The gears behind a prosthetic finger's knuckle need a soft outer skin against dust, rain and pinched sleeves. It moves with the finger, through 91 degrees. Measure from the knuckle axis. The metal and plastic underneath are 16.5 mm wide and, with the finger open, rise 20.1 mm above the axis, with 3.5 mm round shoulders; beside the axis, their lower edge lies 4.2 mm below it. Their flat top ends 4.5 mm behind the axis, in an edge that is 20.6 mm from it. From there a 1.3 mm bevel leads down to their back face, 5.75 mm behind the axis. Three pairs of M2 screw heads, 3.8 mm across, also lie under the skin: one pair faces back from 5.75 mm behind the axis, 17 mm above it and 6.2 mm to each side; one faces up from 12.2 mm above it, 11 mm behind and 6.5 mm to each side; one faces forward from 4.25 mm in front, 5.3 mm above and 6.5 mm to each side. A finger cover begins 7 mm in front of the axis, 18 mm wide, with a rounder back. The next finger is only 20 mm away, centre to centre, and the frame leaves a pocket 20.4 mm wide, with its walls 21.7 mm behind and above the axis. The front edge of the fixed plate that carries the finger lies 21.5 mm behind the axis, from 1.6 to 7.1 mm below it. The underside must stay open for the fixed block on which the finger turns. A fitter should be able to pull the skin off for service without tools. Range -40 to +70 °C. 800 a year.

What sweeps past a fixed pocket should be round about its axis of swing. The hood is therefore a turned shape behind the knuckle, 21.1 mm in outside radius, which leaves 0.6 mm to the pocket's walls behind and above, and just under 0.5 mm to the plate.

A plain inside, 20.1 mm in radius, would not keep that 0.6 mm. It overlaps the rear edge of the flat top by 0.5 mm, the foot of the bevel on the round shoulders by 0.6 mm and the screw heads by up to 0.55 mm, so the skin would bulge there and come within about 0.1 mm of the pocket as the finger closes. The inside is therefore hollowed 0.6 mm deep over that edge, on round both shoulders, and over the six heads, which leaves 0.4 mm of skin there.

It is moulded in silicone, which stays soft over the whole temperature range and stretches over the gears for service. A 1 mm wall makes it 18.5 mm wide, so neighbouring fingers keep 1.5 mm between them.

In front of the axis the square shoulders blend into the rounder finger cover and end where that begins. The lower front edge is cut back at a slant, to leave room as the finger closes.

Two lips, 5 mm long and 0.5 mm deep, hook under the lower edge 4.2 mm below the axis. They hold the hood without screws or glue. Below them it is open, so the block passes freely.

The model, in CadQuery:

```python
"""Knuckle cover. A silicone hood over the gears, round about the knuckle axis; two lips hook under the bracket."""

import cadquery as cq

MOTOR_Z = 13.3
BRACKET_WIDTH = 16.5
BRACKET_CROWN, CROWN_R = 20.1, 3.5
LUG_R = 4.2
NECK_X = 1.5
TUBE_R = 6.4
COVER_X = 7
HOOD_WALL, HOOD_LOW, HOOD_LIP = 1, -5.2, 0.5
HOOD_MOUTH = (BRACKET_WIDTH, MOTOR_Z + TUBE_R + 0.1, 6.8)  # inside: width, top and shoulder radius
HOOD_R = BRACKET_CROWN + HOOD_WALL
HOLLOW = 0.6  # depth; it leaves 0.4 of skin
HOLLOWS = [  # x0, x1, z0, z1
    (-7.8, -1, 15.3, HOOD_R),  # the flat top's rear edge, its shoulders and the heads that face back
    (-13.4, -8.6, 11.7, 14.7),  # the heads that face up
    (3.75, 6.5, 2.9, 7.7)]  # the heads that face forward; the hood's front edge stays thick


def crown_outline(low, grow=0.0, size=(BRACKET_WIDTH, BRACKET_CROWN, CROWN_R)):
    """The round-shouldered section of the knuckle, from height low upward; size is its width, top and shoulder radius."""
    top = size[1] + grow
    return (
        cq.Sketch()
        .push([(0, (low + top) / 2)])
        .rect(size[0] + 2 * grow, top - low)
        .reset()
        .vertices(">Y")
        .fillet(size[2] + grow)
        .reset()
    )


def hood_body(wall):
    """The bracket's section turned about the knuckle axis behind it, and the blend to the finger's cover in front of it, grown by wall."""
    rear, ahead, mouth = crown_outline(0, wall), crown_outline(HOOD_LOW - 1, wall), crown_outline(HOOD_LOW - 1, wall, HOOD_MOUTH)
    turned = cq.Workplane("YZ").placeSketch(rear).revolve(180, (0, 0, 0), (-1, 0, 0))
    blend = (
        cq.Workplane("YZ")
        .placeSketch(
            ahead,
            ahead.moved(cq.Location((0, 0, NECK_X))),
            mouth.moved(cq.Location((0, 0, COVER_X + 0.5))),
        )
        .loft(ruled=True)
    )
    return turned.union(blend)


def hood_side():
    """The hood's edges from the side: level below, cut back in front for the closing finger."""
    return (
        cq.Sketch()
        .polygon([
            (-2 * HOOD_R, HOOD_LOW), (3, HOOD_LOW), (COVER_X, 1.6),
            (COVER_X, 2 * HOOD_R), (-2 * HOOD_R, 2 * HOOD_R), (-2 * HOOD_R, HOOD_LOW)])
        .vertices(cq.selectors.NearestToPointSelector((3, HOOD_LOW, 0)))
        .fillet(5)
        .reset()
    )


def hollow(x0, x1, z0, z1):
    """Room for what stands out of the turned shape, between these limits in the side view."""
    limits = (
        cq.Workplane("XY")
        .box(x1 - x0, 2 * BRACKET_WIDTH, z1 - z0)
        .translate(((x0 + x1) / 2, 0, (z0 + z1) / 2))
    )
    return hood_body(HOLLOW).intersect(limits)


outside, inside, side = hood_body(HOOD_WALL), hood_body(0), hood_side()
hood = outside.cut(inside)
for limits in HOLLOWS:
    hood = hood.cut(hollow(*limits))
hood = hood.intersect(cq.Workplane("XZ").placeSketch(side).extrude(BRACKET_WIDTH, both=True))

lips = (
    cq.Workplane("XY", origin=(0, 0, HOOD_LOW))
    .pushPoints([(-3, sign * BRACKET_WIDTH / 2) for sign in (1, -1)])
    .box(5, 2 * HOOD_LIP, -LUG_R - HOOD_LOW, centered=(True, True, False))
)

result = hood.union(lips)
```
